Under a laced boot, one piece joins the foot to two ankle joints of a leg brace. From the ankle axis, 76 mm above the floor, the joints' middle planes lie 51 mm to each side. Each has a slot 5.3 mm wide and a pivot sleeve of 8.94 mm. The slot's floor is 13 mm from the axis and rises 20 degrees toward the front; the piece must strike it at 20 degrees toes up and 10 down. In each slot an 8 mm sprung ball pushes down to lift the toes, on a line that leans 24 degrees forward and passes 8.5 mm behind the axis. The boot is 75 mm wide at the sole and 80 mm above it; a 6 mm tread lies underneath. Three 4 mm rivets, 2, 14 and 26 mm behind the axis, hold the piece to the sole. Worst load: 700 N on the ball of the foot, 120 mm ahead. Walking repeats it. We need 40 a year.

Arms and footplate are one 5 mm sheet, cut by laser and bent up, so no weld lies in the load path. The arms come in from 51 to 41 mm under the boot, round bends of 7.5 mm inside radius, and widen from 22 to 26 mm on the way down.

The footplate reaches the full 120 mm forward. It tapers from 50 mm near the arms to 14 mm at the tip, following the moment. Where it is 36 mm wide, 700 N at 83 mm gives 58,100 / (36 × 5² / 6) = 387 MPa. I expect more at the blends, so it is 420 stainless, bent soft and then hardened, with polished edges. Fatigue remains to be tested.

On each arm, the toes-up shoulder is 4.7 mm long at a mean lever of 12.85 mm. With 42 N m a side it takes 3.3 kN, or 139 MPa. Behind it is a flat for the ball. The 9 mm pivot holes are ground in line after hardening. Three rivet holes lie behind the axis, clear of the part that bends.

The model, in CadQuery:

```python
"""Stirrup."""

import math
import cadquery as cq

ANKLE_HEIGHT = 76
KNEE_HALF = 51  # from the middle of the knee to either knee joint
TOES_DOWN, TOES_UP = 10, 20
RIVET_HOLE = 4.2
BAR_T = 5
TAB_T = 10
CHANNEL_FLOOR = TAB_T - BAR_T
BAR_HALF = KNEE_HALF + CHANNEL_FLOOR  # to the inner face of an upright at the knee
SHANK_TAPER = 12
LAP_HALF = BAR_HALF - SHANK_TAPER
ANKLE_R = 16
STEM_T = 4
ANKLE_HALF = LAP_HALF + BAR_T + STEM_T / 2
ANKLE_FLOOR = 13
FLOOR_TILT = 20
ANKLE_PIVOT_D = 9
BARREL_ANGLE = 24
BALL_SEAT = 7.5
SEAT_FROM = 1.5
SEAT_ROOT = 5
SEAT_SQUARE = 5
SHOULDER_FRONT, SHOULDER_REAR = (10.5, 15.2), -9.3  # along the floor
STIRRUP_W, STIRRUP_T, STIRRUP_RADIUS, STIRRUP_HALF, STIRRUP_KNEE = 22, 5, 7.5, 41, 21
STIRRUP_FOOT_W, STIRRUP_TAPER_TO = 26, 58  # its arms widen down to so far under the pivot
HEEL_T = 6
FOOTPLATE = (  # place, width and blend, from the ball of the foot to the heel; under 700 N on its tip its edge bears 470 MPa
    (-120, 14, 0), (-37, 36, 60), (-STIRRUP_FOOT_W / 2, 50, 10), (STIRRUP_FOOT_W / 2, 20, 12), (34, 16, 0),
)
SOLE_RIVETS = (2, 14, 26)  # behind the part of the footplate that bends


def turned(x, y, degrees):
    """The point turned about the pivot."""
    a = math.radians(degrees)
    return x * math.cos(a) - y * math.sin(a), x * math.sin(a) + y * math.cos(a)


def stirrup_bends():
    """The centres of the bends in one arm, at the knee and at the heel, seen from behind; heights from the ankle axis."""
    radius, under = STIRRUP_RADIUS + STIRRUP_T / 2, HEEL_T + STIRRUP_T / 2 - ANKLE_HEIGHT
    splay = math.atan2(ANKLE_HALF - STIRRUP_HALF, -STIRRUP_KNEE - under)
    upper, lower = (radius * math.tan(a / 2) for a in (splay, math.pi / 2 - splay))
    return (ANKLE_HALF - radius, upper - STIRRUP_KNEE), (STIRRUP_HALF - lower, under + radius)


def stirrup_strip(knee, heel):
    """Down one arm, under the heel and up the other; it closes above the arms, where they are trimmed."""
    side = [(knee[0], ANKLE_R), knee, heel]
    core = side + [(-y, z) for y, z in side[::-1]]
    outer, inner = (
        cq.Workplane("YZ").polyline(core).close().offset2D(r).extrude(STIRRUP_W, both=True)
        for r in (STIRRUP_RADIUS + STIRRUP_T, STIRRUP_RADIUS)
    )
    return outer.cut(inner)


def stirrup_arm():
    """X forward from the pivot: a shoulder for each end of the ankle's travel, and the ball's seat, which runs right back to the rear one."""
    front = [turned(x, ANKLE_FLOOR, FLOOR_TILT - TOES_UP) for x in SHOULDER_FRONT]
    rear = turned(SHOULDER_REAR, ANKLE_FLOOR, FLOOR_TILT + TOES_DOWN)
    between = math.radians(FLOOR_TILT + TOES_DOWN + BARREL_ANGLE - SEAT_SQUARE)
    seat_to = (ANKLE_FLOOR - BALL_SEAT * math.cos(between)) / math.sin(between)
    seat = [turned(-x, BALL_SEAT, SEAT_SQUARE - BARREL_ANGLE) for x in (SEAT_FROM, seat_to)]
    edge = [
        (STIRRUP_FOOT_W / 2, -ANKLE_HEIGHT), (STIRRUP_FOOT_W / 2, -STIRRUP_TAPER_TO),
        (STIRRUP_W / 2, -STIRRUP_KNEE), (STIRRUP_W / 2, -ANKLE_R),
    ]
    outline = [
        *edge, (front[1][0], -2), front[1], front[0], *seat, rear, (rear[0], -2), *[(-x, y) for x, y in edge[::-1]],
    ]
    return (
        cq.Workplane(cq.Plane(origin=(0, 0, 0), xDir=(-1, 0, 0), normal=(0, 1, 0)))
        .polyline(outline).close()
        .moveTo(0, 0).circle(ANKLE_PIVOT_D / 2)
        .extrude(2 * ANKLE_HALF, both=True)
        .edges(cq.selectors.NearestToPointSelector((-seat[0][0], 0, seat[0][1])))
        .fillet(SEAT_ROOT)
    )


def footplate(reach):
    """The footplate, and the strip that leaves it on both sides so far."""
    edge = [(x, width / 2) for x, width, _ in FOOTPLATE]
    edge[3:3] = [(-STIRRUP_FOOT_W / 2, reach), (STIRRUP_FOOT_W / 2, reach)]
    plate = (
        cq.Workplane("XY", origin=(0, 0, HEEL_T - ANKLE_HEIGHT))
        .polyline([(x, -y) for x, y in edge] + edge[::-1]).close()
        .extrude(STIRRUP_T)
    )
    for x, width, blend in FOOTPLATE[-2:0:-1]:
        plate = (
            plate.edges("|Z")
            .filter(lambda e: abs(e.Center().x - x) < 0.01 and abs(abs(e.Center().y) - width / 2) < 0.01)
            .fillet(blend)
        )
    return plate


def make_stirrup():
    knee, heel = stirrup_bends()
    return (
        stirrup_strip(knee, heel)
        .intersect(stirrup_arm())
        .union(footplate(heel[0]))  # let into the sole
        .copyWorkplane(cq.Workplane("XY"))
        .pushPoints([(x, 0) for x in SOLE_RIVETS])
        .hole(RIVET_HOLE)
    )


result = make_stirrup()
```
